A toothed belt that links the two screws of a machine's back gauge is tightened by an idler pulley, and this part holds the idler at the right distance from its mounting plate. The plate has a slot 11 mm wide, along which the idler is moved by 30 mm and then clamped with an M10 bolt through its hub. The hub's face, 16 mm in diameter, must stand 26 mm from the plate. The pulley's rim, which turns, begins 1 mm beyond that face. The belt pulls sideways with about 100 N, 36 mm from the plate. It works under a cover in a dry workshop, and 60 are needed a year.

A plain sleeve is enough, since the M10 bolt clamps plate, sleeve and hub into one stack. It is turned, drilled and parted off S235 bar, 26 mm long, with both ends square so that the pulley runs true to the belt.

The outside diameter is set by the slot and not by the load. At 25 mm, 6 mm of the flat end face bears on each side of the 11 mm slot, which keeps the sleeve from sinking in or tilting as the bolt is tightened. The belt's 3.6 N m bends it with only about 2.4 MPa.

The bore is 11 mm, so the bolt slides through freely. The far end is larger than the hub's face, but the 1 mm step keeps it off the turning rim. Edges are broken by 0.5 mm, and the part is blackened against rust.

The model, in build123d:

```python
"""Idler post."""

from build123d import *

UP = (0, 0, 1)
ORIGIN = (0, 0, 0)
CLEAR = {3: 3.4, 4: 4.5, 5: 5.5, 6: 6.6, 8: 9, 10: 11, 12: 13.5, 16: 17.5, 20: 22}
GAUGE_Y = (135, 715)
CROSS_T = 10
PULLEY_W = 18
MOUNT_Y = GAUGE_Y[1] + CROSS_T
MOUNT_T = 8
PULLEY_YS = [MOUNT_Y + MOUNT_T + 1 + k * PULLEY_W for k in (0, 1)]
IDLER_POST_D, IDLER_POST_L = 25, PULLEY_YS[1] - 1 - MOUNT_Y


def at(point, way=UP, across=None):
    """A place whose z points along way, and whose x along across."""
    return Plane(point, x_dir=across, z_dir=way).location


def boss(d, places, way, length, mode=Mode.ADD):
    with Locations(*[at(p, way) for p in places]):
        Cylinder(d / 2, length, align=(Align.CENTER, Align.CENTER, Align.MIN), mode=mode)


def drill(d, places, way, depth):
    boss(d, places, way, depth, Mode.SUBTRACT)


outside = IDLER_POST_D
bore = CLEAR[10]
length = IDLER_POST_L
edge = 0.5

with BuildPart() as p:
    boss(outside, [ORIGIN], UP, length)
    drill(bore, [ORIGIN], UP, length)
    if edge:
        chamfer(p.edges().filter_by(GeomType.CIRCLE), edge)

result = p.part
```
